Inside a small servo, this wheel takes the torque from a 10-tooth pinion of module 0.4 (profile shift +0.45) at 9.0 mm centres and steps the speed down 3.5 times.

It is carried by another pinion, which has 10 teeth of module 0.5, shift +0.42, turned down to 5.0 mm across on a stub 2.6 mm long. The stub must stand 0.1 mm out of your wheel to take the thrust. Taking the stub's shoulder as zero, the output wheel's face lies at −0.4 mm and a fixed bush at 2.7 mm. The cover leaves a circle of 14.9 mm. The output wheel's collar, 6.7 mm across, turns beside your wheel at 10.7 mm centres, over its whole thickness.

A stall puts 1.35 N·m through it. It runs greased, at up to 270 rpm. Volume is 50,000 a year.

A ratio of 3.5 against 10 teeth means 35 teeth. At 9.0 mm the centres are exactly standard, so the wheel takes a shift of −0.45 to balance the pinion's. Its tip is 14.4 mm, which leaves 0.25 mm to the cover and 0.15 mm to the output wheel's collar.

The stub's length fixes the thickness at 2.5 mm. The tooth force is 1.35 / 0.00658 = 205 N, and contact pressure at the pitch point comes to about 2,350 MPa. Brass or soft steel wouldn't bear that. Case-hardened 16MnCr5 at 58 HRC bears about 2,400 MPa at rest, so a stall leaves little margin.

The hole is toothed like the stub, 0.03 mm tight across its tips and flanks, and carries the torque by shape. At the tooth roots it is 4.4 mm across and stays clear.

The blank is parted from bar, broached, hobbed and then hardened. With both faces flat and no hub, the hob passes straight through.

CAD program (CadQuery, mm):

```python
"""Third wheel."""

import math
import cadquery as cq

WHEEL_3 = dict(module=0.4, teeth=35, shift=-0.45, tip=14.4)
PINION_3 = dict(module=0.5, teeth=10, shift=0.42, tip=6.35)
BACKLASH = 0.02  # off each tooth
STUB_3 = (5, 4.4)
PRESS = 0.03
WHEEL_3_T = 2.5


def polar(r, angle):
    return r * math.cos(angle), r * math.sin(angle)


def root_d(gear):
    return gear["module"] * (gear["teeth"] - 2.5 + 2 * gear["shift"])


def toothed(gear, tip=None, root=None, thinned=BACKLASH):
    """Involute outline with a tooth on +x; tip and root cut it to other diameters."""
    m, z, angle = gear["module"], gear["teeth"], math.radians(20)
    r_tip, r_root, r_base = (tip or gear["tip"]) / 2, (root or root_d(gear)) / 2, m * z / 2 * math.cos(angle)
    involute = lambda a: math.tan(a) - a
    half_pitch = (math.pi / 2 + 2 * gear["shift"] * math.tan(angle) - thinned / m) / z
    half = lambda r: half_pitch + involute(angle) - involute(math.acos(min(r_base / r, 1)))
    radii = [r_base + (r_tip - r_base) * (k / 4) ** 1.5 for k in range(5)]
    pitch = 2 * math.pi / z
    foot = half(r_base)
    outline = cq.Workplane("XY").moveTo(*polar(r_root, -foot))
    for k in range(z):
        mid = k * pitch
        outline = (
            outline.lineTo(*polar(r_base, mid - foot))
            .spline([polar(r, mid - half(r)) for r in radii[1:]], includeCurrent=True)
            .threePointArc(polar(r_tip, mid), polar(r_tip, mid + half(r_tip)))
            .spline([polar(r, mid + half(r)) for r in radii[-2::-1]], includeCurrent=True)
            .lineTo(*polar(r_root, mid + foot))
            .threePointArc(polar(r_root, mid + pitch / 2), polar(r_root, mid + pitch - foot))
        )
    return outline.close()


def toothed_hole(mate, stub):
    return toothed(mate, tip=stub[0] - PRESS, root=stub[1], thinned=BACKLASH + PRESS)


gear = WHEEL_3
thickness = WHEEL_3_T
mate = PINION_3
stub = STUB_3

result = toothed(gear).extrude(thickness).cut(toothed_hole(mate, stub).extrude(thickness))
```
